This spindle draws two clamp jaws together when its handle is turned. The datum is the midpoint between the jaws.

Each jaw carries a swivelling nut, 19.8 mm across, tapped Tr11×2: left-hand on the handle side, right-hand on the other. Their pitch diameter is at least 10.04 mm after plating. Both nut centres travel from 37 mm to 121 mm from the datum, one each way, and at the far end the thread should still engage most of each nut.

On the handle side, a wooden handle has a 10.5 mm bore from 139.5 mm to a floor at 183 mm. Its tenon sits in a steel ferrule, which meets the back of the 54 mm deep jaw at 138 mm when the clamp is wide open. A 3.5 mm cross pin at 152.5 mm goes through ferrule, tenon and spindle. The spindle is screwed through the nuts before the handle goes on.

Loads are 3 N·m at the handle, 2.9 kN of tension between the nuts, and a 100 N sideways push 205 mm from the datum. It works indoors, oiled, near wet glue. We need 5,000 a year.

Opposite nuts need opposite threads, so the spindle has one thread on each side of a plain band 4 mm wide at the datum. No nut comes near the band. At 5,000 a year both threads are rolled, one from each end, on a cold-drawn C45 blank sized to 9.75 mm, which holds just the metal of the thread. It is then zinc plated.

The rolled pitch diameter is 9.80 mm. Zinc of 8 µm adds 0.06 mm, leaving 0.18 mm of play in the tightest nut.

With the jaws shut, 100 N × 168 mm on the 8.4 mm root gives about 290 MPa, and tension adds 52 MPa. The pin hole sees at most 312 MPa. The steel yields at about 500 MPa.

The handle end runs to the bore floor at 183 mm, and its 10.9 mm crests bite into the wood. The free end stops at 130 mm, 9 mm past the nut's centre at full opening. Both ends are chamfered to below the root, to start in the nuts.

The model, in FreeCAD:

```python
"""Front spindle."""

import FreeCAD as App
import Part
from FreeCAD import Vector
from math import ceil, radians, tan

OPENING = 168
THREAD_D = 11
PITCH = 2  # one start, lead angle 3.7 degrees: oiled, it still locks itself down to a friction of 0.06
THREAD_ANGLE = 30  # between the flanks
CREST_D, PITCH_D, ROOT_D = 10.9, 9.8, 8.4  # the spindle as rolled
ROOT_W = PITCH / 2 - (PITCH_D - ROOT_D) * tan(radians(THREAD_ANGLE / 2))  # the groove's floor
BLANK_D = 9.75  # sized in a die before rolling, so that it holds just the metal of this thread
JAW_H = 54
FRONT_Y = 37
PIN_D, PIN_AT = 3.5, 14.5  # one hole, drilled through ferrule, tenon and spindle once they are driven together
SOCKET_END = 45
BAND_W, END_CHAMFER = 4, 1.5  # unrolled between the two threads; lead-in at each end
SHOULDER = OPENING / 2 + JAW_H  # to the ferrule
SHANK_END = SHOULDER + SOCKET_END
SPARE = 9  # of each free end beyond its nut's centre when wide open, so that it still fills the nut
FRONT_REACH = OPENING / 2 + FRONT_Y + SPARE


def revolved(points):
    """Solid of revolution about Z, from the corners (radius, z) of its half section."""
    corners = [Vector(x, 0, z) for x, z in points]
    face = Part.Face(Part.makePolygon(corners + corners[:1]))
    return face.revolve(Vector(0, 0, 0), Vector(0, 0, 1), 360)


def left_hand_thread():
    """Half a spindle, from the change of hand outward along Z."""
    mouth_d = THREAD_D + 0.2
    mouth_w = ROOT_W + (mouth_d - ROOT_D) * tan(radians(THREAD_ANGLE / 2))
    # drawn large and scaled down, for a closer approximation of the helix
    path = Part.makeHelix(1000 * PITCH, 1000 * PITCH, 1000 * ROOT_D / 2, 0, True)
    path.scale(0.001)
    profile = Part.makePolygon([
        Vector(ROOT_D / 2, 0, -ROOT_W / 2),
        Vector(mouth_d / 2, 0, -mouth_w / 2),
        Vector(mouth_d / 2, 0, mouth_w / 2),
        Vector(ROOT_D / 2, 0, ROOT_W / 2),
        Vector(ROOT_D / 2, 0, -ROOT_W / 2),
    ])
    groove = path.makePipeShell([profile], True, True)
    grooves = [groove.translated(Vector(0, 0, n * PITCH - PITCH / 4))
               for n in range(ceil(SHANK_END / PITCH) + 1)]
    blank = revolved([
        (0, BAND_W / 2), (CREST_D / 2, BAND_W / 2), (CREST_D / 2, SHANK_END - END_CHAMFER),
        (CREST_D / 2 - END_CHAMFER, SHANK_END), (0, SHANK_END),
    ])
    return blank.cut(grooves)


reach = FRONT_REACH

thread, r = left_hand_thread(), CREST_D / 2

band = Part.makeCylinder(BLANK_D / 2, BAND_W, Vector(0, 0, -BAND_W / 2))

# the free end, cut to length and chamfered
free_end = revolved([
    (0, -reach), (0, -SHANK_END - 1), (r + END_CHAMFER, -SHANK_END - 1),
    (r + END_CHAMFER, 2 * END_CHAMFER - reach), (r - END_CHAMFER, -reach),
])

pin_hole = Part.makeCylinder(
    PIN_D / 2, 2 * THREAD_D, Vector(0, -THREAD_D, SHOULDER + PIN_AT), Vector(0, 1, 0)
)

right_hand_thread = thread.mirror(Vector(0, 0, 0), Vector(0, 0, 1))
spindle = thread.fuse([right_hand_thread, band]).cut(free_end).cut(pin_hole)

result = spindle
Part.show(result)
```
